Two of these join a raised bridge, which carries a switch box, to the top of a valve actuator. Take the actuator's top face and its shaft's axis as datum; the second foot is the first turned by 180°.

Requirements:
- Bolts to the actuator at x = 40, y = ±15, in M5 threads 9.5 mm deep. The top face ends at x = 62.
- Bolts to the inside of the bridge's leg, whose inner face is at x = 28, through 5.5 mm holes at y = ±18, z = 19.
- The bridge's top has its underside at z = 28.
- A cap of 20 mm radius turns on the axis.
- The bridge is a bent part whose legs may be a millimetre out; the box must still be centred on the shaft.
- Carries the box's weight, cable pull and knocks; hosed down.
- Yearly need: 10,000.

An angle with one bend reaches both sets of bolts. It is stamped from 2 mm DC01 in a progressive die, bent and coated.

The upright's outer face lies at x = 28 against the bridge's leg. Its inner face at 26 leaves 6 mm to the turning cap. It is 24 mm high, 4 mm short of the bridge's top. The toe lies flat on the actuator and runs out to x = 55, inside the end of the face.

The toe's holes are slots, 5.5 mm wide and 7.5 mm long in x. Each foot can therefore move about 1 mm either way, which takes up the scatter of the bends and lets the box be centred before the bolts are tightened. The upright's holes are plain 5.5 mm, since height needs no setting. The foot is 54 mm wide, with a V-shaped notch in the upright between its two bolts.

The model, in OpenSCAD:

```openscad
// Bracket foot.

$fn = 96;

TOP_X = 40;  // VDI/VDE 3845, 80 x 30
TOP_Y = 15;
SHEET = 2;
BEND_R = 2;
BRACKET_X = 30;
BRACKET_W = 54;
FOOT_H = 24;
FOOT_END = 55;
BOLT_Y = 18;
BOLT_ROWS = [19, 11];
NOTCH = [11, 6];
FOOT_SLOT = [2, 5.5];  // takes up the bends' scatter, so that the box centres on the actuator's shaft
eps = 0.01;

x = BRACKET_X - 1.5 * SHEET;

function arc(c, r, from, to, n = $fn / 4) =
    [for (i = [0:n]) let (a = from + (to - from) * i / n) c + r * [cos(a), sin(a)]];

// Sheet of the bracket's width, bent from the upright wall into the foot.
module bent_strip() {
    bend = [x + SHEET / 2 + BEND_R, SHEET + BEND_R];
    rotate([90, 0, 0])
        linear_extrude(BRACKET_W, center = true)
            polygon(concat(
                [[FOOT_END, 0], [FOOT_END, SHEET]],
                arc(bend, BEND_R, 270, 180),
                [[x + SHEET / 2, FOOT_H], [x - SHEET / 2, FOOT_H]],
                arc(bend, BEND_R + SHEET, 180, 270)
            ));
}

// V with a rounded tip; its flanks run on past the top of the sheet.
module notch() {
    half = NOTCH[0];
    tip = NOTCH[1];
    top = tip + 2 * (FOOT_H - tip);
    rotate([90, 0, 90])
        linear_extrude(BRACKET_X)
            offset(r = SHEET) offset(delta = -SHEET)
                polygon([[0, tip], [2 * half, top], [-2 * half, top]]);
}

module foot_slot() {
    translate([0, 0, -eps])
        linear_extrude(SHEET + 2 * eps)
            hull()
                for (u = [-1, 1] * FOOT_SLOT[0] / 2)
                    translate([u, 0]) circle(d = FOOT_SLOT[1]);
}

difference() {
    bent_strip();
    notch();
    for (y = [-TOP_Y, TOP_Y])
        translate([TOP_X, y, 0]) foot_slot();
    for (y = [-BOLT_Y, BOLT_Y])
        translate([0, y, BOLT_ROWS[0]])
            rotate([0, 90, 0]) cylinder(r = 2.75, h = BRACKET_X);
}
```
